- Lower arm of a swinging gate on a pallet wrapper. Closing the gate carries four idler rollers in between two driven rollers.
- Datum: the hinge axis; x along the closed gate, y toward the operator, mm. The gate opens 100° toward the operator.
- Driven rollers: axes at (118, 0) and (236, 0). Their 20 mm journals stand in the arm's way; the roller bodies begin 9 above the carriage floor.
- Idler pins, M6 from below: (10, -24), (54, -24), (175, -28), (295, 15).
- Hinge bush 10 mm outside; latch plunger M12 x 1.5 at (275, 62); an M6 stop screw 40 from the hinge, at -20°.
- A 2 mm aluminium sheet stands on it along y 41, from x 54 to 314.
- Load: up to 200 N of film pull on a pin, 6 above the arm.
- 300 a year.

Height is scarce: 9 mm between the floor and the rollers' ends. A 6 mm plate leaves 1 mm below, for the hinge bush's flange, and 2 mm above.

In plan the arm is a comb. Its back runs behind the driven rollers, and fingers reach forward to the idler pins. The two notches are open on the side away from the operator, so the 20 mm journals pass out of them as the gate swings.

The finger between the rollers is 28 mm wide. Film pull of 200 N acts 9 mm above its middle and bends it with 1.8 N m, which is 1,800 / (28 x 6² / 6) = 11 MPa.

The pin screws are countersunk, since a head would drag on the floor. The outline is laser-cut from 6061-T6, which is light to swing and can be welded to the sheet. Holes that locate something are then drilled and reamed, and the latch and stop holes are tapped.

The part in build123d (millimetres):

```python
"""Lower gate arm, with its underside on z = 0. The hinge axis, the brief's datum, stands at GATE_AT and not at the origin."""

import math
from build123d import *

GATE_AT = (-180, 430)
GATE_T = 6
GATE_STEP = 59  # idlers and rollers lie in turn on arcs about the hinge, so far apart
IDLER_ARCS = [(5 * GATE_STEP, 3), (3 * GATE_STEP, -9), (26, -67), (GATE_STEP, -24)]
GATE_ARM = [(-192, 392, 12), (-113, 392, 12), (-113, 455, 10), (-20, 455, 10), (-20, 388, 13), (8, 388, 13), (8, 455, 10), (99, 455, 10), (99, 431, 12), (138, 431, 12), (138, 508, 4), (-130, 508, 10), (-192, 446, 12)]
GATE_STOP = (40, -20)
LATCH_AT = (95, 492)
GATE_SWITCH_AT = (-50, 490)
CELL_LEAD = 9.5
CUT = Mode.SUBTRACT
CLEAR = {3: 3.4, 4: 4.5, 5: 5.5, 6: 6.6, 8: 9, 10: 11, 12: 13}  # clearance holes for screws
SUNK_HEAD = 2.24  # of the thread's diameter


def polar(r, angle, centre=(0, 0)):
    return (centre[0] + r * math.cos(math.radians(angle)), centre[1] + r * math.sin(math.radians(angle)))


def outline(corners):
    """A closed wire through corners (x, y) or (x, y, radius)."""
    points, ends, edges = [Vector(c[0], c[1]) for c in corners], [], []
    for k, corner in enumerate(corners):
        p, r = points[k], corner[2] if len(corner) > 2 else 0
        a, b = (points[k - 1] - p).normalized(), (points[(k + 1) % len(points)] - p).normalized()
        half = math.acos(max(-1, min(1, a.dot(b)))) / 2
        reach = r / math.tan(half)
        ends.append((p + a * reach, p + (a + b).normalized() * (r / math.sin(half) - r) if r else None, p + b * reach))
    for (start, middle, end), following in zip(ends, ends[1:] + ends[:1]):
        if middle is not None:
            edges.append(Edge.make_three_point_arc(start, middle, end))
        if (following[0] - end).length > 1e-6:
            edges.append(Edge.make_line(end, following[0]))
    return Wire(edges)


def shape(corners):
    """The face inside such corners, looking up."""
    face = Face(outline(corners))
    return face if face.normal_at().Z > 0 else -face


def holes(d, points):
    """Round holes in the sketch at hand."""
    with Locations(*points):
        Circle(d / 2, mode=CUT)


def lathed(profile, keyway=None):
    """A turned piece from its half section (radius, z); keyway is (width, floor's x, from z, to z)."""
    with BuildPart() as part:
        with BuildSketch(Plane.XZ):
            add(shape(profile))
        revolve(axis=Axis.Z)
        if keyway:
            width, floor, z0, z1 = keyway
            with BuildSketch(Plane.YZ.offset(floor)):
                with Locations((0, (z0 + z1) / 2)):
                    SlotOverall(z1 - z0, width, rotation=90)
            extrude(amount=10, mode=CUT)
    return part.part


def countersunk(d, t):
    """The hole for an ISO 10642 screw, from its mouth on z = 0 down through a plate."""
    r, bore = SUNK_HEAD * d / 2, CLEAR[d] / 2
    return lathed([(0, -t), (bore, -t), (bore, bore - r), (r, 0), (0, 0)])


IDLERS = [polar(*arc, GATE_AT) for arc in IDLER_ARCS]
CELL_ARC = (IDLER_ARCS[3][0] - CELL_LEAD, IDLER_ARCS[3][1])
GATE_BUSH, GATE_MAGNET = (10, 15, 5.5), (12, 6)  # outside, flange and length; diameter and length
FLIP = Rot(0, 180, 0)
ON_SIDE = {1: Location(), -1: FLIP}  # which way the countersinks open: up on the upper arm (1), down on this lower one (-1)
side = -1

with BuildPart() as arm:
    with BuildSketch():
        add(shape(GATE_ARM))
        holes(GATE_BUSH[0], [GATE_AT])
        holes(12, [LATCH_AT])
        if side > 0:
            holes(GATE_MAGNET[0] + 0.1, [GATE_SWITCH_AT])
            holes(3.5, [polar(*CELL_ARC, GATE_AT)])
        else:
            holes(6, [polar(*GATE_STOP, GATE_AT)])
    extrude(amount=GATE_T)
    add([Pos(x, y, GATE_T * (side > 0)) * ON_SIDE[side] * countersunk(6, GATE_T) for x, y in IDLERS], mode=CUT)

result = arm.part
```
